Our cabinet frame is welded from 40 × 40 mm square tube with 2 mm walls. At twelve places an M6 screw goes right through a tube to hold an outer panel. Its 10 mm head bears on one face of the tube; on the opposite face sits a spacer with an 11 mm end face. I need something inside the tube that lets the screw be tightened to 6 kN without squashing the walls. It must not drop into the tube when the screw is out, and both tube faces must stay flat where head and spacer sit. The screw's axis can lie up to 8 mm off the tube's middle, so stay under 19 mm across. Dry indoor use. We need 240 a year.

The screw's pull has to go from face to face without passing through the 2 mm walls. A plain sleeve does that: S235 drawn tube, 12 mm outside with a 2.5 mm wall, sawn to 40 mm so that it ends flush with both tube faces. It needs no other machining before it is welded in.

The bore is 7 mm, which lets an M6 through with 1 mm to spare. The ring's section is π/4 × (12² − 7²) = 75 mm², so 6 kN gives 80 MPa, about a third of the steel's yield. Under the 10 mm head the contact ring is 40 mm², or 150 MPa.

At 12 mm the sleeve is wider than both the head and the spacer's face. It can be welded to the tube round its edge, but the weld doesn't stay outside the seats: that edge lies only 1 mm outside the head and 0.5 mm outside the spacer's face, and even a 3 mm bead reaches 1.5 mm inward. Both ends must therefore be ground flush with the tube's faces after welding, so that head and spacer sit flat. Welding also keeps it in place when the screw is out.

CAD program (build123d, mm):

```python
"""Frame sleeve."""

from build123d import *

TUBE = 40
FRAME_SLEEVE = (12, 2.5)
CENTRE = (0, 0)
PLANES = {"x": Plane.YZ, "y": Plane.XZ, "z": Plane.XY}
WAYS = {"x": Vector(1, 0, 0), "y": Vector(0, 1, 0), "z": Vector(0, 0, 1)}


def discs(d, centres=(CENTRE,)):
    with BuildSketch(mode=Mode.PRIVATE) as sketch:
        with Locations(*centres):
            Circle(d / 2)
    return sketch.sketch


def pad(sketch, axis, start, end, mode=Mode.ADD):
    """Extrudes a sketch along x (it is drawn in y, z), y (x, z) or z (x, y), or along a plane's normal."""
    plane, way = (PLANES[axis], WAYS[axis]) if isinstance(axis, str) else (axis, axis.z_dir)
    start, end = sorted((start, end))
    extrude([face.moved(Pos(way * start) * plane.location) for face in sketch.faces()], amount=end - start, dir=way, mode=mode)


def sleeve_tube(d, wall):
    with BuildPart() as sleeve:
        pad(discs(d) - discs(d - 2 * wall), "z", 0, TUBE)
    return sleeve.part


result = sleeve_tube(*FRAME_SLEEVE)
```
